In a pocket compass the needle hangs from a fixed steel point by way of this hub, which also holds the glass bearing cup; 20,000 a year are needed. Heights are from the point: the cup is 2.3 mm across and 1.5 mm high, reaches from 1 mm below to 0.5 mm above, and opens downward in a vee 1.8 mm wide; the needle is 0.3 mm thick with a 2.7 mm hole and its top face lies at 2.9 mm below; the window is 1 mm above, and the pin's 2.8 mm foot is 4 mm below. The pin is 0.815 mm thick and the hub must tilt 8° round it, hang level by its own weight, keep the point in the vee when upside down, and hold the cup against about 4 N in a fall.

To hang level, the weight must lie well below the point. The hub is therefore a tall sleeve with the cup at its top and the needle at its foot, which puts the centre of gravity of the whole about 2 mm down. It is turned from lead-free brass C260, because its spigot is flared.

The 2 mm bore clears the vee's mouth, and round the pin it allows 9.5° of tilt. Above it, a 2.28 mm seat takes the cup 0.02 mm tight, down to a step. The pin pushes the cup away from that step, so the fit alone holds it, with an estimated 25 N that is still to be tested.

The top is 0.6 mm above the point. Upside down, the hub drops only 0.4 mm to the window, while the vee is 1 mm deep. The cup lies 0.1 mm under the rim, so brass meets the window first.

The 2.7 mm spigot passes through the needle and is flared to 3.1 mm below it.

The model, in FreeCAD:

```python
"""Hub. Z is up from the needle's top face, so the point is at z = 2.9."""

import FreeCAD as App
import Part
from FreeCAD import Vector

CASE_T = 0.8
PANEL_H = 0.9
DIAL_T = 0.5
DIAL_Z = CASE_T + PANEL_H
FOOT_H = 0.8
PIN_SUNK = 1.5
PIN_L = 5.5
FOOT_Z = DIAL_Z + DIAL_T
POINT_Z = FOOT_Z + FOOT_H - PIN_SUNK + PIN_L
NEEDLE_T = 0.3
HUB_Z, HUB_H, HUB_WAIST = 4.1, 3.5, 1.4
HUB_D, HUB_TOP_D, HUB_EDGE = 3.1, 2.9, 0.1
HUB_BORE, HUB_SPIGOT_D, FLARE_H = 2, 2.7, 0.2  # flared under the needle
JEWEL_D = 2.3
JEWEL_TIGHT = 0.02
VEE_DEPTH = 1
SEAT_D, SEAT_L = JEWEL_D - JEWEL_TIGHT, HUB_Z + HUB_H - POINT_Z + VEE_DEPTH

mouth = -NEEDLE_T - FLARE_H
flare = Part.makeCylinder(HUB_D / 2, FLARE_H, Vector(0, 0, mouth))
spigot = Part.makeCylinder(HUB_SPIGOT_D / 2, NEEDLE_T, Vector(0, 0, -NEEDLE_T))
waist = Part.makeCylinder(HUB_D / 2, HUB_WAIST)
top = Part.makeCone(HUB_D / 2, HUB_TOP_D / 2, HUB_H - HUB_WAIST, Vector(0, 0, HUB_WAIST))
top = top.makeChamfer(HUB_EDGE, [e for e in top.Edges if e.BoundBox.ZMin > HUB_H - 0.01])

bore = Part.makeCylinder(HUB_BORE / 2, HUB_H - mouth + 2, Vector(0, 0, mouth - 1))
seat = Part.makeCylinder(SEAT_D / 2, SEAT_L + 1, Vector(0, 0, HUB_H - SEAT_L))
hub = flare.multiFuse([spigot, waist, top]).cut(bore).cut(seat)

result = hub
Part.show(result)
```
